- Seals the main joint between the lower hull and the cover of a floating instrument buoy, to IP67.
- Both flanges are formed plastic about 4 mm thick and 700 mm across, and bend between the screws. The lower is flat from radius 316 mm outward. The upper turns up along a straight edge on each of its four sides, 228 mm long and 310.6 mm from the axis.
- Metal spacer rings, 12 mm across, hold the flanges 2.5 mm apart round every M6 screw.
- Screw positions, from the middle of each of four sides: ±8, ±15.5 and ±31° at radius 335 mm. At each of the four corners, two more lie 102 mm apart on a line 326 mm from the axis.
- Exposed to seawater, spray and sun at its outer edge, and opened for service about once a year.
- Needed: 60 a year.

Thin plastic flanges with up to 102 mm between screws cannot press a hard rubber evenly. Closed-cell EPDM foam is soft enough to follow them, and its closed cells do not soak up water.

The sheet is 4 mm thick. The spacers stop it at 2.5 mm, a squeeze of 37.5 %, whatever the torque on the screws. That leaves travel for flanges that are not quite flat.

It is cut flat as one ring, 700 mm outside and 632 mm inside, so there is no splice to leak. It uses the full flat width of the lower flange.

The 32 holes are 12.5 mm, which drops over the 12 mm spacers. The narrowest sealing path is at the ±15.5° screws. Measured square to the side they stand 322.8 mm from the axis, so 322.8 - 6.25 - 310.6 = 6 mm of squeezed foam remains inside them.

The part in build123d (millimetres):

```python
"""Rim gasket."""

from build123d import *

RIM_R = 350
SPONGE_T = 4
RIM_GASKET_R = 316
RIM_SCREW_R = 335
RIM_SCREW_ANGLES = (8, 15.5, 31)  # degrees, both ways from the middle of each of the four sides
LIMITER_HOLE = 12.5
HANDLE_R = 326
HANDLE_HOLES = 102
QUARTERS = (0, 90, 180, 270)


def polar(radius, angle, z=0.0):
    return Vector(radius, 0, z).rotate(Axis.Z, angle)


RIM_HOLES = [polar(RIM_SCREW_R, turn + side * angle) for turn in QUARTERS for angle in RIM_SCREW_ANGLES for side in (1, -1)]
HANDLES = [Rot(0, 0, turn + 45) * Pos(HANDLE_R, 0, 0) * Rot(0, 0, 90) for turn in QUARTERS]
HANDLE_SCREWS = [(place * Pos(side * HANDLE_HOLES / 2, 0, 0)).position for place in HANDLES for side in (1, -1)]
FLANGE_HOLES = RIM_HOLES + HANDLE_SCREWS

with BuildPart() as gasket:
    with BuildSketch():
        Circle(RIM_R)
        Circle(RIM_GASKET_R, mode=Mode.SUBTRACT)
        with Locations(*FLANGE_HOLES):
            Circle(LIMITER_HOLE / 2, mode=Mode.SUBTRACT)
    extrude(amount=SPONGE_T)

result = gasket.part
```
